The rear housing of an aircraft's camera ball turns about a y axis between two yoke arms whose inner faces stand at y ±37.5, x being the viewing direction and 46 the largest radius. A Ø28 × 15 motor fills y 22.5 to 37.5, with M2 threads in its rotor at x ±7; a 6802 bearing, Ø24 × 5, carries the other side from y −37 to −32; and the left arm has a stop groove of 18 radius, 4 wide and 2.5 deep, which needs a follower at x 5.3, z −17.2. The front housing meets it at x 26, and a 1.5 thick camera plate with its back at x −7.5 is held at (y, z) = (−23, −9), (11, −28) and (2, 29) by 2.2 tapping screws with Ø4.2 heads, from behind; motor torque peaks at 0.06 N m, 150 a year, in light rain.

I make a sphere of 46 mm radius with flats at y ±37, 0.5 mm inside the yoke's arms, and a 1.6 mm wall. Sintered PA12 forms the cup, posts and follower in one piece.

The motor is longer than the gap beside the ball, so it sits in a cup sunk into the left side: Ø29.5 inside, with a 2 mm floor that the rotor screws onto. On the right, a Ø29 ring holds the bearing against a 1.5 mm shoulder. Its seat comes out small from printing and is milled to size, because it sets how freely the ball turns.

The follower is a Ø3 lug, 2.5 high. Peak torque puts 0.06 N m / 18 mm = 3.3 N on it. It has 0.5 mm of play each side in the groove.

Three Ø7.4 posts back the camera plate. The screws reach them through Ø4.8 holes in the back, and their heads close the way in.

The model, in build123d:

```python
"""Ball shell."""

from functools import cache
from build123d import *

X = Vector(1, 0, 0)
Y = Vector(0, 1, 0)
CUT = Mode.SUBTRACT
WALL = 1.6  # sintered shells
LEAD_IN = 0.4
BALL_R = 46
BALL_FLAT = 37
FACE_SEAM = 26
LOOK_DOWN = 17
CAMERA_BACK = -6
CAMERA_PLATE_T = 1.5
BALL_POSTS = ((-23, -9), (11, -28), (2, 29))
TILT_MOTOR = (28, 15)
TILT_ROTOR_HOLES = ((-7, 0), (7, 0))
YOKE_IN = 37.5
LUG_D = 3
LUG_HIGH = 2.5
LUG_R = 18
BALL_BEARING = (15, 17.9, 18.3, 24, 5)  # 6802: bore, both races, outside, width
CLEAR = {2: 2.4, 2.2: 2.5, 2.5: 2.9, 2.9: 3.3, 3: 3.4, 4: 4.5}


def pin(at, along, d, length):
    return Solid.make_cylinder(d / 2, length, Plane(at, z_dir=along))


def boss(at, along, d, length):
    add(pin(at, along, d, length))


def bore(at, along, d, depth):
    add(pin(at, along, d, depth), mode=CUT)


def seat_bore(at, along, d, depth):
    """A bore with a lead-in."""
    bore(at, along, d, depth)
    add(Solid.make_cone(d / 2 + LEAD_IN, d / 2 - LEAD_IN, 2 * LEAD_IN, Plane(at, z_dir=along)), mode=CUT)


def ball_between(radius, flat, aft, front):
    """A sphere with its two sides cut flat, from one x to another."""
    return (Solid.make_sphere(radius).rotate(Axis.X, 90).rotate(Axis.Y, 90) & Solid.make_box(front - aft, 2 * flat, 2 * BALL_R + 2, Plane((aft, -flat, -BALL_R - 1)))).solid()


ROTOR_SEAT = YOKE_IN - TILT_MOTOR[1]


@cache
def make_ball_shell():
    """The tilt motor sits in a cup on its left side, above the stop lug, and a 6802 bearing on its right."""
    with BuildPart() as shell:
        add(ball_between(BALL_R, BALL_FLAT, -BALL_R - 1, FACE_SEAM))
        add(ball_between(BALL_R - WALL, BALL_FLAT - WALL, -BALL_R, FACE_SEAM + 1), mode=CUT)
        boss((0, BALL_FLAT, 0), -Y, TILT_MOTOR[0] + 5, BALL_FLAT - ROTOR_SEAT + 2)
        seat_bore((0, BALL_FLAT, 0), -Y, TILT_MOTOR[0] + 1.5, BALL_FLAT - ROTOR_SEAT)
        boss((Rot(0, -LOOK_DOWN, 0) * Pos(0, BALL_FLAT, -LUG_R)).position, Y, LUG_D, LUG_HIGH)
        boss((0, -BALL_FLAT, 0), Y, 29, 6.5)
        seat_bore((0, -BALL_FLAT, 0), Y, BALL_BEARING[3], BALL_BEARING[4])
        bore((0, -BALL_FLAT, 0), Y, 21, 7)
        for x, z in TILT_ROTOR_HOLES:
            bore((x, ROTOR_SEAT, z), -Y, CLEAR[2], 3)
        seat = CAMERA_BACK - CAMERA_PLATE_T
        for y, z in BALL_POSTS:
            add(pin((seat, y, z), -X, 7.4, BALL_R) & Solid.make_sphere(BALL_R - WALL / 2))
            bore((seat, y, z), -X, CLEAR[2.2], BALL_R)
            bore((seat - 2, y, z), -X, 4.8, BALL_R)
    return shell.part


result = make_ball_shell()
```
